- Rigid support on which an air pad tilts, so that the pad lies flat on its stone guide. It also sets the pad's position when the machine is squared.
- Datum: the centre on which the pad tilts. The pad has a conical seat of 118° and behind it a bore of 8.2 mm that ends 3.8 mm behind the datum.
- A rubber ring in that bore, 7 mm inside and 1.5 mm thick, lies 1.7 mm behind the datum. The pad must snap on and stay on.
- The wall that holds the stud runs from 5 to 20 mm behind the datum, with 15 mm free beyond it.
- Load up to 870 N, always pressing.
- Adjusted from behind the wall, then locked by a nut 6 mm high. 2,100 a year.

An 8 mm ball fits the pad's bore and rests in its cone. Behind it the stud narrows to 6.8 mm. The rubber ring closes behind the ball there, and 0.7 mm of room all round lets the pad tilt by about 10°. At 870 N the waist sees 870 / 36.3 mm² = 24 MPa.

The thread is M12 x 1, so a twelfth of a turn moves the pad by 0.08 mm. It starts 5 mm behind the ball's centre, clear of the pad.

The nut ends at 26 mm. A hexagon 8 mm across flats runs from 26.5 to 31 mm, so a spanner can hold the setting while the nut is locked.

The ball carries its load on a narrow line in the cone and must not wear. The stud is therefore turned from 42CrMo4, its hexagon milled, then hardened and blackened.

The model, in build123d:

```python
"""Ball stud."""

import math
from build123d import *

BALL_R = 4
WAIST_R = 3.4
NECK = 5
STUD_D = 12
STUD_L = 31
STUD_HEX = (8, 4.5)
X, Y, Z = Vector(1, 0, 0), Vector(0, 1, 0), Vector(0, 0, 1)


def size(span):
    return span[1] - span[0]


def across(axis, start):
    """The sketch plane across an axis: (y, z) across X, (x, z) across Y, (x, y) across Z."""
    return Plane.YZ.offset(start) if axis == X else Plane.XZ.offset(-start) if axis == Y else Plane.XY.offset(start)


def rod(d, span, at=(0, 0), axis=Z, mode=Mode.ADD):
    with BuildSketch(across(axis, span[0])) as round_face:
        with Locations(at):
            Circle(d / 2)
    extrude(round_face.sketch, size(span), dir=axis, mode=mode)


def hexagon(flats, span, mode=Mode.ADD):
    with BuildSketch(Plane.XY.offset(span[0])) as face:
        RegularPolygon(flats / 2, 6, major_radius=False)
    extrude(face.sketch, size(span), dir=Z, mode=mode)


def turned(points, mode=Mode.ADD):
    """A profile of (radius, z) revolved about z."""
    with BuildSketch(Plane.XZ) as profile:
        Polygon(*[p for p, q in zip(points, points[1:] + points[:1]) if p != q], align=None)
    revolve(profile.sketch, Axis.Z, mode=mode)


def ball_end(length, waist):
    """A ball about the origin, on a waist of that radius."""
    back = math.sqrt(BALL_R ** 2 - waist ** 2)
    with BuildSketch(Plane.XZ) as profile:
        with BuildLine():
            RadiusArc((0, -BALL_R), (waist, back), -BALL_R)
            Polyline((waist, back), (waist, length), (0, length), (0, -BALL_R))
        make_face()
    revolve(profile.sketch, Axis.Z)


length = STUD_L
blank = False

r, (flats, long) = STUD_D / 2, STUD_HEX
end = length - long
with BuildPart() as screw:
    ball_end(NECK, BALL_R if blank else WAIST_R)
    turned([(0, NECK), (r - 0.8, NECK), (r, NECK + 0.8), (r, end - 0.8), (r - 0.8, end), (0, end)])
    rod(STUD_D - 1.6, (end, length)) if blank else hexagon(flats, (end, length))

result = screw.part
```
